- Backbone of a robot's brush head: everything on the head bolts to it.
- Datum: its mid-length and centre.
- End plates for the roller's bearings, inner faces 1,140 mm apart, each held by two M5 screws 10 mm above and below the centre.
- Rear face, M5 in two rows 10 mm above and below the centre: hinge lugs at x ±276, hood straps at ±217, and a depth stop at ±30 that is slid up and down.
- Front face: corner brackets at both ends. Top face: a motor cover near the left end.
- Room: bristles turn 39 mm ahead of the centre; the hinge pins lie 51 mm behind it.
- Load: about 35 N of roller and motor at the left end, less at the right, mostly downward. While the head rests on its depth stop, the stop pushes the beam's middle forward with up to about 250 N and, as the beam leans, upward with up to about 180 N.
- Spray and sun. 300 a year.

So many pieces bolt on, along three faces, that a slotted profile beats a tube with over twenty tapped holes. 20 x 40 section has two slots in each wide face, 20 mm apart, which matches the two rows asked for. Lugs, straps and stop can also be shifted along it to line up at assembly.

The 40 mm side stands upright, because the ends' weight bends it that way. The left end hangs 294 mm beyond its lug, so 35 N makes about 10 N m there. The stop's upward push, 90 N at each x ±30 and 246 mm from the lug, adds up to 22 N m between the lugs. Only 20 mm lie fore and aft, which leaves 29 mm to the bristles. That is the weak way for the stop's forward push: 125 N at each x ±30, 246 mm from the lug, makes up to 31 N m. The section's modulus is about 1.3 cm³ that way and 2.5 cm³ upright, so the stresses are about 24 and 13 MPa. They add up to 37 MPa at a corner, and 6063-T6 yields at 170 or more.

The beam is sawn to 1,140 mm, and that length alone sets the end plates' distance. The profile's two cores are 4.2 mm holes, 10 mm above and below the centre. Tapped M5 and 13 mm deep at each end, they take the end plates' screws directly. The 6063 is anodised against the spray.

The model, in CadQuery:

```python
"""Head beam. It lies along z, which is the brief's x; here x points rearward and y up."""

import cadquery as cq

SIDES = (1, -1)  # left, right
BEAM_W, BEAM_H, SLOT_W, SLOT_LIP, SLOT_ROOM, SLOT_DEPTH, CORE_D = 20, 40, 6.2, 1.8, 11, 6.1, 4.2
CORE_THREAD = 13  # M5 in the cores
SLOTS = (BEAM_H / 4, -BEAM_H / 4)
HEAD_BEAM_L = 1140
HEAD_HALF = HEAD_BEAM_L / 2


def profile():
    """Slotted profile 20 x 40, with six slots and two cores."""
    slot = [(SLOT_W / 2, 1), (SLOT_W / 2, -SLOT_LIP), (SLOT_ROOM / 2, -SLOT_LIP), (SLOT_ROOM / 2, -3.4), (2.8, -SLOT_DEPTH)]
    slot += [(-x, y) for x, y in slot[::-1]]
    void = [(8.2, 2.8), (6.1, 2.8), (2.8, 6.1)]
    void += [(-x, y) for x, y in void[::-1]]
    void += [(x, -y) for x, y in void[::-1]]

    beam = cq.Workplane("XY").box(BEAM_W, BEAM_H, HEAD_BEAM_L).edges("|Z").fillet(2)
    groove = cq.Workplane("XY").polyline(slot).close().extrude(HEAD_HALF, both=True)
    mouths = [(s * BEAM_W / 2, h, -90 * s) for s in SIDES for h in SLOTS] + [(0, s * BEAM_H / 2, 90 - 90 * s) for s in SIDES]
    for x, y, angle in mouths:
        beam = beam.cut(groove.rotate((0, 0, 0), (0, 0, 1), angle).translate((x, y, 0)))
    beam = beam.cut(cq.Workplane("XY").polyline(void).close().extrude(HEAD_HALF, both=True))
    cores = cq.Workplane("XY").pushPoints([(0, h) for h in SLOTS]).circle(CORE_D / 2).extrude(HEAD_HALF, both=True)
    return beam.cut(cores)


result = profile()
for s in SIDES:
    threads = (
        cq.Workplane("XY", origin=(0, 0, s * HEAD_HALF))
        .pushPoints([(0, h) for h in SLOTS])
        .circle(2.5)
        .extrude(-s * CORE_THREAD)
    )
    result = result.cut(threads)
```
